At its top end, each half of a portable ramp needs a piece that closes the deck and rests on the landing. The datum is x = 0, 11 mm beyond the last deck plank's edge, on the deck's centre line, with z = 0 at its feet. That edge has a slot centred at z = 12.75, 2.6 mm wide at the mouth, narrowing by 10 degrees a side over 4.5 mm. The side rails' channels are 16.5 mm high, have their floors at y = ±166 and end at x = 72.5; 4.8 mm tapping screws come down through them at x = 55.5, y = ±159. In use the ramp slopes up to 10 degrees, and the landing's nose lies up to 66 mm back from the tip, which must carry 1,005 N. The piece should also hold the two rails level with each other. It works outdoors, and 10,000 a year are wanted.

An extrusion across the ramp can have the bend in its profile, so 6061-T6 need not be bent after ageing. It is sawn to 332 mm, its corners are milled to 35 mm, and it is anodised.

The plate reaches 76 mm beyond the rails and bends down 17 degrees. On a 10 degree slope it then rests on its tip and, unloaded, clears the nose by about 2.5 mm. At 12 degrees it would sit on the nose.

It thins from 4.7 mm at the root to 2.2 mm at the tip. With 1,005 N at the tip, the groove near the bend, 54 mm back and 3.55 mm thick, sees 1,005 x 54 x 6 / (332 x 3.55²) = 78 MPa.

Between the rails the piece is a closed box with 1.9 mm walls, stiff in twist, so it holds the rails level. Its roof is 5 mm thick under the screws, with a 6 mm haunch where the plate's root bends it. A 13 mm groove keeps the surface ribs clear of the rails' ends. A wedge tongue fits the plank's slot.

The model, in CadQuery:

```python
"""Upper lip. The landing lip; its tongue goes into the last plank's slot."""

from math import cos, radians, sin, tan
import cadquery as cq

LENGTH = 1220
WIDTH = 730
LOW_FLANGE = 2.5
RAIL_H = 22
TOP_FLANGE = 3
CHANNEL_H = RAIL_H - TOP_FLANGE - LOW_FLANGE
EDGE_R, ROOT_R = 0.5, 1
BOX_W = 9
INNER_BACK = 9
HINGE_Y = 15
DECK_L = WIDTH / 2 - BOX_W - HINGE_Y - INNER_BACK
DECK_PLAY = 0.5  # in the channels
DECK_H = CHANNEL_H - DECK_PLAY
RIB_PITCH, RIB_H = 2, 0.25
GROOVE_W, GROOVE_DEPTH, GROOVE_FLANK = 4.5, 0.7, 50
SKIN_TOP = DECK_H - RIB_H
WALL = 1.6
TONGUE_L, TONGUE_T, TONGUE_TAPER = 4.5, 2.8, 10
TONGUE_Z = SKIN_TOP - WALL - TONGUE_T / 2
PLANKS = 6
PLANK_PITCH = 152
LAND_W, SEAM_GAP = 8, 0.5  # a smooth strip beside each seam; the gap lets the wedge seat
SCREW_LAND_W, SCREW_LAND_T = 10, 5  # metal for the deck screws' thread
LIP_ROOT = (PLANKS * PLANK_PITCH + SCREW_LAND_W) / 2 + SEAM_GAP
LIP_W = LENGTH / 2 - LIP_ROOT
LIP_FLAT_BANDS, LIP_BENT_BANDS, LIP_RIBS = 4, 2, 9
LIP_BAND_X, LIP_BEND_X, LIP_CORNER_R = 5, 96, 35
LIP_ROOT_T, LIP_BEND_T, LIP_TIP_T, LIP_GROOVE_DEPTH = 4.7, 3.8, 2.2, 0.3
UPPER_LIP_ANGLE = 17
LIP_BOX_X, LIP_LAND_X, LIP_WALL, UPPER_HEEL_X = 72, 50, 1.9, -3
LIP_HAUNCH_R = 6  # inside the box, where the plate's root bends the screw land
LIP_RELIEF_X, LIP_RELIEF_W = 70, 13  # a wide groove keeps the ribs off the flanges' ends, whatever the planks add up to
DECK_PILOT = 4.2
SCREW_X, SCREW_INSET = 517, 7  # inset from the channels' floors
DECK_HOLES_Y = (SCREW_INSET - DECK_L / 2, DECK_L / 2 - SCREW_INSET)


def band_pitch(ribs):
    return ribs * RIB_PITCH + GROOVE_W


def rib_bands(plane, start, bands, ribs):
    """A row of ribbed bands that stands on the plane's y = 0 and starts at x = start; its foot sinks into the skin."""
    points = [(start, -RIB_H)]
    for band in range(bands):
        x = start + band * band_pitch(ribs)
        points.append((x, 0))
        for rib in range(ribs):
            points += [(x + (rib + 0.5) * RIB_PITCH, RIB_H), (x + (rib + 1) * RIB_PITCH, 0)]
    points.append((points[-1][0], -RIB_H))
    return cq.Workplane(plane).polyline(points).close().extrude(DECK_L / 2, both=True)


def grooves(plane, start, count, ribs, width, depth):
    """The grooves between such bands, hanging from the plane's y = 0, the first centred on x = start."""
    top = width / 2
    floor = top - depth / tan(radians(GROOVE_FLANK))
    section = cq.Workplane(plane)
    for n in range(count):
        x = start + n * band_pitch(ribs)
        section = section.polyline([(x - top, 0), (x - floor, -depth), (x + floor, -depth), (x + top, 0)]).close()
    return section.extrude(DECK_L / 2, both=True)


def tongue_edge(x):
    """The smooth strip and the tongue at a seam on the given x, with solid metal behind the tongue."""
    low, high = TONGUE_Z - TONGUE_T / 2, TONGUE_Z + TONGUE_T / 2
    taper = TONGUE_L * tan(radians(TONGUE_TAPER))
    return (
        cq.Workplane("XZ")
        .polyline([
            (x, low), (x + LAND_W, low), (x + LAND_W, DECK_H),
            (x + GROOVE_DEPTH, DECK_H), (x, DECK_H - GROOVE_DEPTH), (x, high),
            (x - TONGUE_L, high - taper), (x - TONGUE_L, low + taper),
        ])
        .close()
        .extrude(DECK_L / 2, both=True)
        .edges("|Y and <X")
        .fillet(EDGE_R)
    )


tip_top = SKIN_TOP - (LIP_W - LIP_BEND_X) * tan(radians(UPPER_LIP_ANGLE))
roof, land = SKIN_TOP - LIP_WALL - LIP_GROOVE_DEPTH, DECK_H - SCREW_LAND_T

void = (
    cq.Workplane("XZ")
    .polyline([
        (UPPER_HEEL_X + LIP_WALL, LIP_WALL), (LIP_BOX_X - LIP_WALL, LIP_WALL),
        (LIP_BOX_X - LIP_ROOT_T, land), (LIP_LAND_X, land),
        (LIP_LAND_X - SCREW_LAND_T, roof), (UPPER_HEEL_X + LIP_WALL, roof),
    ])
    .close()
    .extrude(DECK_L / 2, both=True)
    .edges("|Y")
    .edges(cq.selectors.NearestToPointSelector((LIP_BOX_X - LIP_ROOT_T, 0, land)))
    .fillet(LIP_HAUNCH_R)
    .edges("|Y")
    .filter(lambda e: e.Center().x < LIP_LAND_X + 1 or e.Center().z < LIP_WALL + 1)
    .fillet(ROOT_R)
)

body = (
    cq.Workplane("XZ")
    .polyline([
        (UPPER_HEEL_X, 0), (LIP_BOX_X, 0), (LIP_BOX_X, SKIN_TOP - LIP_ROOT_T),
        (LIP_BEND_X, SKIN_TOP - LIP_BEND_T), (LIP_W, tip_top - LIP_TIP_T), (LIP_W, tip_top),
        (LIP_BEND_X, SKIN_TOP), (UPPER_HEEL_X, SKIN_TOP),
    ])
    .close()
    .extrude(DECK_L / 2, both=True)
    .edges("|Y")
    .filter(lambda e: e.Center().x > LIP_W - 1 or abs(e.Center().z) < 1e-4)
    .fillet(EDGE_R)
    .edges("|Y")
    .edges(cq.selectors.NearestToPointSelector((LIP_BOX_X, 0, SKIN_TOP - LIP_ROOT_T)))
    .fillet(2 * ROOT_R)
    .cut(void)
)

bend = radians(UPPER_LIP_ANGLE)
flat_skin = cq.Plane(origin=(0, 0, SKIN_TOP), xDir=(1, 0, 0), normal=(0, -1, 0))
bent_skin = cq.Plane(origin=(LIP_BEND_X, 0, SKIN_TOP), xDir=(cos(bend), 0, -sin(bend)), normal=(0, -1, 0))
for bands, skin in ((LIP_FLAT_BANDS, flat_skin), (LIP_BENT_BANDS, bent_skin)):
    first_groove = LIP_BAND_X + band_pitch(LIP_RIBS) - GROOVE_W / 2
    body = body.union(rib_bands(skin, LIP_BAND_X, bands, LIP_RIBS))
    body = body.cut(grooves(skin, first_groove, bands, LIP_RIBS, GROOVE_W, LIP_GROOVE_DEPTH))

rib_tops = cq.Plane(origin=(0, 0, DECK_H), xDir=(1, 0, 0), normal=(0, -1, 0))
body = body.cut(grooves(rib_tops, LIP_RELIEF_X, 1, LIP_RIBS, LIP_RELIEF_W, RIB_H + LIP_GROOVE_DEPTH))
body = body.union(tongue_edge(-SCREW_LAND_W - SEAM_GAP))

outline = cq.Workplane("XY").box(2 * LIP_W, DECK_L, 3 * DECK_H).edges("|Z").fillet(LIP_CORNER_R)

result = (
    body.intersect(outline)
    .copyWorkplane(cq.Workplane("XY", origin=(0, 0, DECK_H)))
    .pushPoints([(SCREW_X - LIP_ROOT, y) for y in DECK_HOLES_Y])
    .hole(DECK_PILOT, SCREW_LAND_T)
)
```
